The rear castor of a parcel robot is taller than the space under its base plate, so it has to hang from a rigid support above the plate. Datum: the plate's top, on the castor's swivel axis.

- Castor: hung below by four M4 screws on a 28 mm square. Its seat must lie 32 mm above the datum.
- A round guard, 74 mm across, surrounds the castor and rises from the plate to the seat.
- Base plate: four M4 threads, 14 mm fore and aft of the axis and 51 mm to each side, reached from above.
- Load: up to 270 N upward when someone leans on the robot's end. The wheels touch the deck 12 mm off the swivel axis, in any direction.
- Dust and some drips.
- 2,500 a year.

A strip of 2 mm DC01, bent into a hat, spans the guard and puts the castor's seat at 32 mm. It is laser cut, bent and zinc plated against drips. Nothing here needs machining, since 4.5 mm holes on M4 screws absorb the bending tolerance.

The legs stand 76 mm apart inside, 1 mm clear of the guard on each side. The feet turn outward, so all four screws can be driven from above.

The strip is 44 mm wide. Taken as a plain beam between its legs, the top sees 135 N x 25 mm / 23 mm³ = 147 MPa at the castor's holes, just over the 140 MPa usually reckoned as this steel's least yield. The stiff corners relieve it and the castor's 12 mm offset adds some back, so a leaning load should be tried on the first pieces.

The model, in build123d:

```python
"""Castor bridge. z = 0 is the ground under the wheels, so the datum, the plate's top, lies at z = 18 (DECK)."""

import math
from build123d import *

WALL = 3
SKIRT_Z = 11
PLATE_Z = SKIRT_Z + WALL
PLATE_T = 4
DECK = PLATE_Z + PLATE_T
SHEET = 2
CLEAR = {3: 3.4, 4: 4.5, 5: 5.5}
CASTOR_H = 50
CASTOR_PITCH = 28
BRIDGE_W, BRIDGE_Y, BRIDGE_SCREW_Y = 44, 38, 51
Z = Vector(0, 0, 1)
SIDES = (-1, 1)


def four(x, y, centre=(0, 0)):
    return [(centre[0] + i * x, centre[1] + j * y) for i in SIDES for j in SIDES]


CASTOR_SCREWS = four(CASTOR_PITCH / 2, CASTOR_PITCH / 2)


def bent(points, t, along, span):
    """A strip bent at a radius of one thickness. Its middle line is (x, z) if it runs along "y", and (y, z) along "x"."""
    plane, amount = (Plane.XZ.offset(-span[0]), span[0] - span[1]) if along == "y" else (Plane.YZ.offset(span[0]), span[1] - span[0])
    points = [Vector(p) for p in points]
    normals = [Z.cross(b - a).normalized() * t / 2 for a, b in zip(points, points[1:])]
    mitres = [normals[0], *(a + b for a, b in zip(normals, normals[1:])), normals[-1]]
    turns = [math.copysign(t / 2, a.cross(b).Z) for a, b in zip(normals, normals[1:])]
    with BuildPart() as strip:
        with BuildSketch(plane):
            with BuildLine():
                for s in SIDES:
                    FilletPolyline(*[p + m * s for p, m in zip(points, mitres)], radius=[1.5 * t - s * turn for turn in turns])
                for end in (0, -1):
                    Line(points[end] - mitres[end], points[end] + mitres[end])
            make_face()
        extrude(amount=amount)
    return strip.part


def hat(foot, side, low, high):
    """Middle line of a bridge with a foot at each end."""
    return [(-foot, low), (-side, low), (-side, high), (side, high), (side, low), (foot, low)]


t = SHEET
with BuildPart() as bridge:
    add(bent(hat(BRIDGE_SCREW_Y + 7, BRIDGE_Y + t / 2, DECK + t / 2, CASTOR_H + t / 2), t, "x", (-BRIDGE_W / 2, BRIDGE_W / 2)))
    with Locations(*CASTOR_SCREWS, *four(CASTOR_PITCH / 2, BRIDGE_SCREW_Y)):
        Hole(CLEAR[4] / 2)

result = bridge.part
```
